Small sealing piece for a 1/16 inch (1.588 mm) stainless tube carrying purge gas at 1 bar into an aluminium housing, in an oven at 150 °C.

Depths are from the port's mouth. A 4.1 mm core hole runs to 7.8 mm. There a 40 degree conical seat starts at 3.3 mm diameter and narrows to 2.1 mm. The tube bottoms at 11.35 mm and should stand about 2 mm beyond your piece. A nut with a 1.7 mm bore pushes from behind; before the final turn its flat tip is 5.4 mm deep. Tightening must both seal in the cone and fix the piece to the tube for good, so the tube can be taken out and put back. Three go in each unit, 1,500 a year.

The piece has to close onto the tube yet survive refitting, so it is 316, like many tubes of this size. It is turned, drilled and parted off in one set-up, which keeps the cone true to the bore.

The bore is 1.6 mm, a close slip fit on the tube. The nose has the seat's own 40 degree angle and ends at 2.2 mm, just above the seat's small end. That leaves a 0.3 mm wall at the tip, thin enough for the nut to squeeze onto the tube.

The back is 3.5 mm across: larger than the seat's mouth, so the cone still has travel left when it first touches, and 0.3 mm clear of the core hole all round. Behind the cone, 2.1 mm of straight body brings the length to 3.9 mm and meets the nut's tip at 5.4 mm. Its thick rear wall takes the push without spreading.

CAD program (OpenSCAD, mm):

```openscad
// Ferrule.
//
// Origin: the back face, which meets the nut's tip 5.4 mm below the port's mouth. z runs into the port, toward the nose.

$fn = 96;

port_drilled = 7.8;
seat_d = 3.3;
seat_angle = 20;
seat_slope = 2 * tan(seat_angle);
nut_in = 5.4;
ferrule_d = 3.5;
ferrule_tip_d = 2.2;
ferrule_bore = 1.6;
ferrule_l = port_drilled + (seat_d - ferrule_tip_d) / seat_slope - nut_in;

// Half of the turned piece's section, as (radius, z).
module ferrule_profile() {
    polygon([
        [ferrule_d / 2, 0],
        [ferrule_d / 2, ferrule_l - (ferrule_d - ferrule_tip_d) / seat_slope],
        [ferrule_tip_d / 2, ferrule_l],
        [ferrule_bore / 2, ferrule_l],
        [ferrule_bore / 2, 0]
    ]);
}

module ferrule() {
    rotate_extrude() ferrule_profile();
}

ferrule();
```
